The electronics of a standing trainer sit in an open-topped box, welded behind the 41.3 mm front tube of its steel base and between two 41.3 mm side rails, 606 mm apart in the same plane, which falls 15° to the front; the box must also tie the rails together, with 15 N m of bending at each end from the child and from wheel brackets welded on at ±230 mm. Measured from the centre line and back from the front tube's axis, it holds a 270 × 84 mm board on M3 standoffs at (±112, 75), (±112, 99), (±17, 39) and (±17, 105), and lid pillars at (±154, 38); the lid lies 40 mm above the floor with a 3 mm foam gasket under it. The back takes an M21 supply socket at +162, a 19.2 × 13 mm rocker switch at −150 and a USB socket with a 16 × 14 mm nose and two M3 screws 29 mm apart at the centre, each side takes an 18 mm cable grommet, spills must drain, and 60 are made a year.

Box and cross tie can be one sheet. I cut 2.28 mm S235 by laser, with every opening in the same cut, and fold up four walls; mild steel welds directly to the base.

The box measures 392 × 99 mm outside, which leaves room beside the board for sockets and plugs. Its rear wall runs on past the box to both rails; it is coped over their upper half and cut straight below their axes, so that the box can be lowered in between them. These wings are 30.9 mm high, and 28.9 mm where they leave the box; there 15 N m on 317 mm³ gives 47 MPa. The straight cut leaves a gap at the rail that grows to 3.5 mm at the wing's lower edge. Welded only down to where the gap is 1 mm, the joint is 22.4 mm high; as thick as the sheet, it has 191 mm³ and sees 79 MPa, a third of S235's yield point.

The walls end 2 mm below the lid and squeeze the 3 mm gasket by a third. The wings rise the full 40 mm, level with the lid's underside.

The bends have a 4.6 mm outside radius. The upright corner gaps of 0.5 mm are closed by welding; the openings where two bends meet at the floor stay and drain the box. Switch and socket cut-outs are slightly oversize for the powder coat.

The part in build123d (millimetres):

```python
"""Deck pan.

x runs from the centre line to the child's left, y back, z up from the plane of the tubes' axes; y = 0 lies 520 behind the front tube's axis.
"""

from functools import cache
from build123d import *

INCH = 25.4
TUBE_D = 1.625 * INCH  # base, legs, posts, motor tubes
PAN_T = 2.28
HALF = 303
FRONT = -520
LARGE_GROMMET = (18, 14)
DECK_BACK = -400
DECK_DEPTH = 40  # inside
PAN_HALF = 196
PAN_FLOOR = -TUBE_D / 2  # the floor's top is level with the front tube's underside
DECK_TOP = PAN_FLOOR + DECK_DEPTH
PAN_FRONT = FRONT + TUBE_D / 2  # the front wall lies against the front tube
GASKET_W = 6
GASKET_GAP = 2
COVER_INSET = 13  # from the tube's centre line
COVER_SCREW = (154, -482)
PAN_CABLE = -460
CABLE_UP = 4
INLET_X, SWITCH_X, USB_X = 162, -150, 0  # in the rear wall
SWITCH_CUT = (19.4, 13.2)
INLET_HOLE = 21.4
USB_CUT, USB_UP, USB_PITCH = (17, 15), 2, 29  # the USB socket's plastic nose keeps its metal shell off the frame
BOARD_BACK = -446
BOARD_POSTS = [(s * x, y) for s in (1, -1) for x, y in ((112, 1), (112, 25), (17, -35), (17, 31))]
X, Y, Z = Vector(1, 0, 0), Vector(0, 1, 0), Vector(0, 0, 1)
CUT = Mode.SUBTRACT
CLEAR = {3: 3.4, 4: 4.5, 5: 5.5, 6: 6.6, 8: 9}
PAN_BEND = 2 * PAN_T  # outside radius
PAN_WING = HALF - COVER_INSET
PAN_FLAT_HALF = PAN_HALF - PAN_BEND
STANDOFF_D = 4.2
PAN_HOLES = [(x, BOARD_BACK + y, STANDOFF_D) for x, y in BOARD_POSTS] + [(s * COVER_SCREW[0], COVER_SCREW[1], CLEAR[4]) for s in (1, -1)]
PAN_FLAT = (PAN_FRONT + PAN_BEND, DECK_BACK - PAN_BEND)
WALL_FROM, WALL_TOP = PAN_FLOOR + PAN_T, DECK_TOP - GASKET_GAP  # a wall's flat part
CORNER_GAP = 0.5  # closed by welding; the gaps between the bends drain the box


def pan_front_wall():
    """In (x, up)."""
    with BuildSketch() as wall:
        with Locations((0, WALL_FROM)):
            Rectangle(2 * PAN_FLAT_HALF, WALL_TOP - WALL_FROM, align=(Align.CENTER, Align.MIN))
        with Locations((0, WALL_TOP)):
            Rectangle(2 * PAN_HALF, WALL_TOP - WALL_FROM - PAN_T, align=(Align.CENTER, Align.MAX))
    return wall.sketch


def pan_rear_wall():
    """In (x, up): it reaches from rail to rail."""
    with BuildSketch() as wall:
        add(pan_front_wall())
        with Locations((0, DECK_TOP)):
            Rectangle(2 * PAN_WING, DECK_DEPTH - 2 * PAN_BEND, align=(Align.CENTER, Align.MAX))
            Rectangle(2 * PAN_HALF + GASKET_W, 2 * GASKET_GAP, mode=CUT)
        with Locations((HALF, 0), (-HALF, 0)):
            Circle(TUBE_D / 2, mode=CUT)
            Rectangle(TUBE_D, TUBE_D, align=(Align.CENTER, Align.MAX), mode=CUT)
        with Locations((INLET_X, 2)):
            Circle(INLET_HOLE / 2, mode=CUT)
        with Locations((SWITCH_X, 2)):
            Rectangle(*SWITCH_CUT, mode=CUT)
        with Locations((USB_X, USB_UP)):
            RectangleRounded(*USB_CUT, 1, mode=CUT)
            with GridLocations(USB_PITCH, 0, 2, 1):
                Circle(CLEAR[3] / 2, mode=CUT)
    return wall.sketch


def pan_end_wall():
    """In (back, up)."""
    with BuildSketch() as wall:
        with Locations((PAN_FLAT[0], WALL_FROM)):
            Rectangle(PAN_FLAT[1] - PAN_FLAT[0], WALL_TOP - WALL_FROM, align=Align.MIN)
        with Locations((sum(PAN_FLAT) / 2, WALL_TOP)):
            Rectangle(DECK_BACK - PAN_FRONT - 2 * (PAN_T + CORNER_GAP), WALL_TOP - WALL_FROM - PAN_T, align=(Align.CENTER, Align.MAX))
        with Locations((PAN_CABLE, CABLE_UP)):
            Circle(LARGE_GROMMET[0] / 2, mode=CUT)
    return wall.sketch


def pan_floor():
    with BuildSketch() as floor:
        with Locations((0, PAN_FLAT[0])):
            Rectangle(2 * PAN_FLAT_HALF, PAN_FLAT[1] - PAN_FLAT[0], align=(Align.CENTER, Align.MIN))
        for x, y, d in PAN_HOLES:
            with Locations((x, y)):
                Circle(d / 2, mode=CUT)
    return floor.sketch


@cache
def make_deck_pan():
    """The electronics' box; its rear wall is the base's cross member. What runs off the cover passes outside its front wall."""
    with BuildPart() as pan:
        extrude(Plane.XY.offset(PAN_FLOOR) * pan_floor(), -PAN_T)
        extrude(Plane.XZ.offset(-DECK_BACK) * pan_rear_wall(), PAN_T)
        extrude(Plane.XZ.offset(-PAN_FRONT) * pan_front_wall(), -PAN_T)
        folds = [((-PAN_FLAT_HALF, y), X, out, 2 * PAN_FLAT_HALF) for y, out in zip(PAN_FLAT, (-Y, Y))]
        for s in (1, -1):
            extrude(Plane.YZ.offset(s * PAN_HALF) * pan_end_wall(), -s * PAN_T)
            folds.append(((s * PAN_FLAT_HALF, PAN_FLAT[0]), Y, s * X, PAN_FLAT[1] - PAN_FLAT[0]))
        for start, along, out, length in folds:
            plane = Plane((*start, WALL_FROM), x_dir=out, z_dir=out.cross(Z))
            with BuildSketch(plane):
                Circle(PAN_BEND)
                Circle(PAN_T, mode=CUT)
                Rectangle(PAN_BEND, PAN_BEND, align=(Align.MIN, Align.MAX), mode=Mode.INTERSECT)
            extrude(amount=length, dir=along)
    return pan.part


result = make_deck_pan()
```
